On each side of a robot's deck a plate rises to hold a carton, and one bracket must carry its guides and lifting cylinder. With x outward from the outer faces of two 40 mm T-slot posts (y = ±255, M6 nuts) and z up from the deck plate they stand on, four bush blocks centre on y = ±210, z = 86 and 168, each with M5 threads 36 mm apart in y and 34 in z, and a rod axis 19 mm off its seat. The 30 mm square cylinder hangs from z = 197 at y = −154, in line with the rods, 150 mm long, with a 10 mm rod that rises from its top, two M4 screws 44 mm apart in y and its plug facing inward; the lowered plate comes down to z = 204. Two M4 screws at y = ±8, z = 172 hold a sensor. On one side of the robot the battery slides out through the bracket, between y = −134 and 56 and z = 26 and 158; both sides take the same piece. Each upper bush pulls outward with 685 N, each lower pushes inward with 485 N, the cylinder lifts with 100 N; 400 a year.

Bushes need an upright face and the cylinder a level one, so this is a single fold in 4 mm S235, laser-cut and powder-coated.

The shelf's top lies at z = 201, 3 mm under the lowered plate. It is 380 mm wide and reaches 40 mm out, past the cylinder's flange. Its M4 holes are threaded, so the screws come from below and end flush.

The web spans 550 mm to reach both posts, with 6.6 mm holes at the bushes' own heights. Between the bushes it is cut away below z = 164, which lets the cylinder's plug face inward and the battery pass with 6 mm over it. T-slot nuts can slip down their slots, so two 35 mm feet stand on the deck plate and fix the height.

The upper bush loads the web most. From its outer screws to the post's screw is 27 mm: 685 × 27 = 18.5 N m. On 55 mm of net height, 4 mm thick, that is about 126 MPa against 235. Further in, the bush's block and the shelf stiffen the web.

The part in CadQuery (millimetres):

```python
"""Stop bracket. Origin midway between the rods, in the face that the cylinder seats on; x points outward.

That is x = 23 from the posts' outer faces and z = 197 from the deck plate. The constants give heights above the floor, 198 more than above the deck plate.
"""

import cadquery as cq

SIDES = (-1, 1)  # along y
ENDS = (-1, 1)  # along y
CLEAR = {3: 3.4, 4: 4.5, 5: 5.5, 6: 6.6, 8: 9}  # ISO 273 clearance holes
FRAME_TOP = 186
DECK_T = 12
DECK_TOP = FRAME_TOP + DECK_T
LEG_Y = 255
BRACKET_T, BRACKET_TOP, BRACKET_LOW, BRACKET_HALF, SHELF = 4, 399, 362, 275, (380, 40)
BRACKET_LEG, BRACKET_KNEE, BRACKET_FOOT = 180, 258, 240  # its feet stand on the deck plate, and set the stop's height
GUIDE_Y = 210
GUIDE_Z = (284, 366)
GUIDE_AXIS = 19
GUIDE_SCREWS = (36, 34)
BRACKET_UNDER = BRACKET_TOP - BRACKET_T
CYLINDER_Y = -154
CYLINDER_SCREWS = 44
EYE_SCREWS = [(s * 8, 370) for s in SIDES]


def grid(dx, dy):
    return [(i * dx / 2, j * dy / 2) for j in (-1, 1) for i in (-1, 1)]


PISTON = [(0, CYLINDER_Y)]
CYLINDER_HOLES = [(0, e * CYLINDER_SCREWS / 2) for e in ENDS]
BRACKET_HOLES = [(e * LEG_Y, z) for e in ENDS for z in GUIDE_Z]
GUIDE_HOLES = [(e * GUIDE_Y + y, middle + z) for e in ENDS for middle in GUIDE_Z for y, z in grid(*GUIDE_SCREWS)]

t, back = BRACKET_T, -GUIDE_AXIS
low, knee, sole = (z - BRACKET_UNDER for z in (BRACKET_LOW, BRACKET_KNEE, DECK_TOP))
half = [(BRACKET_HALF, -t), (BRACKET_HALF, sole), (BRACKET_FOOT, sole), (BRACKET_FOOT, knee), (BRACKET_LEG, knee), (BRACKET_LEG, low)]

# Shelf, folded with inside radius t
shelf = (
    cq.Workplane("XZ")
    .moveTo(back, low)
    .lineTo(back, -t)
    .tangentArcPoint((back + t, 0), relative=False)
    .lineTo(back + SHELF[1], 0)
    .lineTo(back + SHELF[1], t)
    .lineTo(back + t, t)
    .tangentArcPoint((back - t, -t), relative=False)
    .lineTo(back - t, low)
    .close()
    .extrude(SHELF[0] / 2, both=True)
)

# Back plate with its two legs
plate = (
    cq.Workplane("YZ", origin=(back, 0, 0))
    .polyline([*half, *[(-y, z) for y, z in half[::-1]]])
    .close()
    .extrude(-t)
)
plate = plate.edges("|X").filter(lambda e: abs(e.Center().z - knee) < 0.1).fillet(6)
plate = plate.edges("|X").filter(lambda e: abs(e.Center().z - low) < 0.1).fillet(8)

bracket = shelf.union(plate)
for d, spots in ((12, PISTON), (4, [(x, y + CYLINDER_Y) for x, y in CYLINDER_HOLES])):
    bracket = bracket.cut(cq.Workplane("XY").pushPoints(spots).circle(d / 2).extrude(t))
for d, spots in ((CLEAR[6], BRACKET_HOLES), (CLEAR[5], GUIDE_HOLES), (CLEAR[4], EYE_SCREWS)):
    bracket = bracket.cut(
        cq.Workplane("YZ", origin=(back, 0, 0))
        .pushPoints([(y, z - BRACKET_UNDER) for y, z in spots])
        .circle(d / 2)
        .extrude(-t)
    )

result = bracket
```
